A tracked field machine has a steel case with two drive chains in an oil bath. The case is open at the top, and this part gives its lid a seat.

- The case's top edge is 160 × 248 mm outside. The two long walls are 10 mm plates; the two short walls are only 3 mm thick, with their outer faces 240 mm apart.
- The lid is 160 × 248 mm and 3 mm thick, on a 2 mm rubber gasket squeezed to 1.6 mm.
- Ten M6 screws hold it. From the centre they lie at (±60, ±36), (±60, ±108), (0, 108) and (17, −108) mm.
- The chains run 40 mm either side of the middle and must be visible from above.
- Oil mist must not leak; a breather keeps the pressure near zero.
- Outdoor use, mud and rain.
- 20 a year.

The gasket needs a flat, continuous land, and the case's 3 mm walls are too thin to give one or to hold a thread. I make a flat ring of 6 mm S235 plate with the case's own outline, 160 × 248 mm, so that it can be welded all round to the edge below.

The window is 96 × 192 mm with 10 mm corners. This leaves 32 mm of land along the sides and 28 mm at the ends. Every screw centre is at least 12 mm from the window, so the gasket passes unbroken inside the screws. The threads open into the case below, so the screws are set in sealant. The window still shows three quarters of each chain's 32 mm width.

Six millimetres gives an M6 screw one diameter of thread. The ring is laser-cut, which needs no tooling for 20 pieces. The ten holes are drilled and tapped after welding, because the heat would pull finished threads out of place. The heat can also bow the land, and the gasket's squeeze is only 0.4 mm, so after welding the land is checked with a straightedge and dressed flat within 0.2 mm.

CAD program (build123d, mm):

```python
"""Case rim. Welded all round on the case, it gives the lid a flat seat."""

from build123d import *

P_CLIP_HX = 17.0  # a cable clip stands in the middle of one end of the lid; its screw lies so far to the side
CASE_X = 80
CASE_R = 124
CASE_RIM_T = 6
LID = (2 * CASE_X, 2 * CASE_R)
LID_WINDOW = (96, 192)
LID_SCREW_X = 60
LID_SCREW_Y = 108


def plate(outline, t, holes=(), slots=(), corner=3):
    """Flat plate about z = 0: an outline or (width, height); holes (x, y, d); slots (x, y, length, width, angle)."""
    with BuildPart() as part:
        with BuildSketch() as blank:
            if len(outline) == 2:
                Rectangle(*outline)
            else:
                Polygon(*outline, align=None)
            if corner:
                fillet(blank.vertices(), corner)
            for x, y, d in holes:
                with Locations((x, y)):
                    Circle(d / 2, mode=Mode.SUBTRACT)
            for x, y, length, width, angle in slots:
                with Locations((x, y)):
                    SlotOverall(length, width, rotation=angle, mode=Mode.SUBTRACT)
        extrude(amount=t / 2, both=True)
    return part.part


def cover_screws(x, y):
    """Ten screws round a cover: four along each long side, and one in the middle of each end."""
    return [(side * x, y * k / 3) for side in (-1, 1) for k in (-3, -1, 1, 3)] + [(0, y), (0, -y)]


LID_SCREWS = cover_screws(LID_SCREW_X, LID_SCREW_Y)[:-1] + [(P_CLIP_HX, -LID_SCREW_Y)]  # the last also holds the cable clip on the lid
size = LID
window = LID_WINDOW
t = CASE_RIM_T
screws = LID_SCREWS
d = 6
corner = 3

with BuildPart() as ring:
    add(plate(size, t, [(x, y, d) for x, y in screws], corner=corner))
    with BuildSketch():
        RectangleRounded(*window, 10)
    extrude(amount=t, both=True, mode=Mode.SUBTRACT)

result = ring.part
```
